After cutting, a router drops a steel hood under its beam and pushes the finished panel off the table. Two air cylinders lift the hood, but they must not feel the push. At each end of the hood an arm is to lead it into a block on an upright rail.

Datum: centre of the rail block's mounting face.

- Block: 48 mm wide, four M6 threads on a 35 mm square. It travels 70 mm upright.
- The hood's end plate is upright and square to the block's face, 25 mm to one side. It reaches from 130 to 191 mm below the datum, and 15 mm out beyond the block's face. The arm is welded to it.
- The panel is pushed 208 mm below the datum. 110 kg at a friction of 0.5 gives 550 N, and a skewed panel may put all of it on one arm.
- 400 a year.

The arm is a lever that bends in its thin direction. The worst section runs through the block's two lower screw holes: 550 N × 190 mm = 105 N m on (50 - 13) mm of width. At 12 mm thick that is 118 MPa, half of what S235 stands. At 8 mm it would be 267 MPa, and it would bend.

Flat bar of 50 × 12 fits the place without any shaping. Half its width is the 25 mm from the block's centre to the end plate, so its edge lies against the plate for the weld. Its 12 mm stay 3 mm inside the plate's edge, which leaves a ledge for the bead. At 13 mm the stress would be only 101 MPa, but that is not a usual stock thickness, and the arm would have to be milled from thicker bar. Its M6 × 20 screws get washers 1.6 mm thick, and so reach 6.4 mm into the block. Without them they would meet the bottom of the block's threads, which are 8 mm deep.

It is sawn 221 mm long, from the plate's lower edge to 30 mm above the block's centre. The four 6.6 mm holes are drilled only after welding, in a jig, so that both arms meet their blocks without forcing the rails.

CAD program (build123d, mm):

```python
"""Pusher arm. It leads the push into a rail block, so that the cylinders only lift.

The origin is on the floor, 1085 below the brief's datum while the hood is down; z points up, and y from the block's face into the arm.
"""

from build123d import *

PUSHER_STROKE = 70
CLEAR = {3: 3.4, 4: 4.5, 5: 5.5, 6: 6.6, 8: 9, 10: 11, 12: 13.5}


def both(size):
    return (-size, size)


def grid(us, vs):
    return [(u, v) for u in us for v in vs]


def shifted(spots, by):
    return [(u + by[0], v + by[1]) for u, v in spots]


RAIL_25 = dict(wide=23, high=22, waist=16.6, pitch=60, hole=7, head=11, sink=9, top=40, gap=5.5, block=(84, 58, 48), square=35, thread=6, deep=8)
PUSHER_MOUTH = 894  # the sheet passes under the rear lip and the ends, and meets the front wall
PUSHER_ARM = (50, 12)  # stock flat bar; its M6 x 20 screws need washers
LIFT_RAIL_Z = 1120
LIFT_BLOCK_Z = LIFT_RAIL_Z - PUSHER_STROKE / 2
CUT = Mode.SUBTRACT
ACROSS = {"x": Plane.YZ, "y": Plane.XZ, "z": Plane.XY}
ALONG = {"x": Vector(1, 0, 0), "y": Vector(0, 1, 0), "z": Vector(0, 0, 1)}
BELOW = (Align.CENTER, Align.CENTER, Align.MAX)


def on(face, level, spots):
    """Places on the face "+x", "-y"... at that level: z points out of it, and on upright faces y points up."""
    out = ALONG[face[1]] * (1 if face[0] == "+" else -1)
    right = ALONG["x"] if face[1] == "z" else ALONG["z"].cross(out)
    return [Location(Plane(ACROSS[face[1]].from_local_coords(spot) + ALONG[face[1]] * level, right, out)) for spot in spots]


def around(middles, spots):
    return [spot for middle in middles for spot in shifted(spots, middle)]


def outline(points):
    """A sketch through corners (u, v) or (u, v, radius)."""
    with BuildSketch() as sketch:
        with BuildLine():
            Polyline(*[p[:2] for p in points], close=True)
        make_face()
        for p in points:
            if len(p) > 2 and p[2]:
                fillet(sketch.vertices().sort_by_distance(p[:2])[0], p[2])
    return sketch.sketch


def pad(axis, span, sketch, mode=Mode.ADD):
    extrude(Pos(ALONG[axis] * min(span)) * (ACROSS[axis] * sketch), abs(span[1] - span[0]), dir=ALONG[axis], mode=mode)


def prism(axis, span, points, mode=Mode.ADD):
    pad(axis, span, outline(points), mode)


def bar(axis, span, u, v, radius=0, mode=Mode.ADD):
    prism(axis, span, [(u[0], v[0], radius), (u[1], v[0], radius), (u[1], v[1], radius), (u[0], v[1], radius)], mode)


def block(x, y, z, mode=Mode.ADD):
    bar("z", z, x, y, mode=mode)


def drill(places, diameter, depth):
    with Locations(*places):
        Cylinder(diameter / 2, depth, align=BELOW, mode=CUT)


def clear(places, size, depth):
    drill(places, CLEAR[size], depth)


def block_holes(middles, rail):
    return around(middles, grid(both(rail["square"] / 2), both(rail["square"] / 2)))


wide, thick = PUSHER_ARM
with BuildPart() as arm:
    block(both(wide / 2), (0, thick), (PUSHER_MOUTH, LIFT_BLOCK_Z + 30))
    clear(on("+y", thick, block_holes([(0, LIFT_BLOCK_Z)], RAIL_25)), 6, thick)

result = arm.part
```
